- This plate carries the type, serial number and supply data (115 V, 165 W, 4.8 bar) of a laboratory instrument.
- It sits on the upright front face of a folded sheet cover. Datum: the lower right corner of that face.
- The face is flat from 3 to 56 mm above the datum and runs 455 mm to the left.
- Screw heads of 5.7 mm diameter stand on it 10 mm and 350 mm left of the datum, both 12 mm up. They must stay free.
- The operator's sleeves brush past the face. There is no other load.
- Indoor use, 18 to 28 °C, occasional wiping.
- Yearly need: 120.

Nothing loads this plate, so legibility and a harmless edge decide it. A plate of 80 x 38 mm holds the data and leaves at least 7 mm of the flat face above and below it, clear of the cover's bends. Between the two screw heads there is ample width.

I use aluminium sheet 0.5 mm thick, painted black. So thin a plate hardly stands out from the cover, and corners rounded to 2 mm do not catch a sleeve. It is glued on, so it needs no holes and the cover behind it stays closed. Laser cutting gives the outline without a punch tool.

Paint alone would leave the plate blank, without the type, the serial number and the supply data. Before it is glued on, they are laser-engraved through the black paint down to the bright aluminium, in characters 3 mm high. Three lines, 6 mm apart from foot to foot, take 15 mm of the plate's 38 mm height. The laser needs no tool for the serial number, which changes with every plate.

The model, in build123d:

```python
"""Rating plate. The datum, the lower right corner of the cover's front face, lies at x = 212, y = -445, z = -34; x runs to the right, y to the back, z up."""

from collections import namedtuple
from build123d import *

class Span(namedtuple("Span", "lo hi")):
    mid = property(lambda self: (self.lo + self.hi) / 2)
    size = property(lambda self: self.hi - self.lo)


Room = namedtuple("Room", "x y z")


def room(x0, x1, y0, y1, z0, z1):
    """An upright box by its faces, measured from the program's origin."""
    return Room(*(Span(*sorted(pair)) for pair in ((x0, x1), (y0, y1), (z0, z1))))


rating_plate = room(100, 180, -445.5, -445, -24, 14)  # type, serial number and supply data are laser-engraved through the paint only, so they have no shape here


def block(r, radius=0, axis="z", mode=Mode.ADD):
    """A block, its edges along axis rounded."""
    u, v, w = {"x": (r.y, r.z, r.x), "y": (r.x, r.z, r.y), "z": r}[axis]
    prism([(u.lo, v.lo), (u.hi, v.lo), (u.hi, v.hi), (u.lo, v.hi)], axis, w, radius, mode)


def prism(corners, axis, span, radius=0, mode=Mode.ADD, at=Location()):
    """An outline in the two other axes, extruded along axis."""
    plane = {"x": Plane.YZ.offset(span[0]), "y": Plane.XZ.offset(-span[1]), "z": Plane.XY.offset(span[0])}[axis]
    plane = Plane(at * plane.location)
    with BuildSketch(plane) as outline:
        Polygon(*corners, align=None)
        if radius:
            fillet(outline.vertices(), radius)
    extrude(outline.sketch, amount=span[1] - span[0], dir=plane.z_dir, mode=mode)


with BuildPart() as plate:
    block(rating_plate, 2, "y")

result = plate.part
```
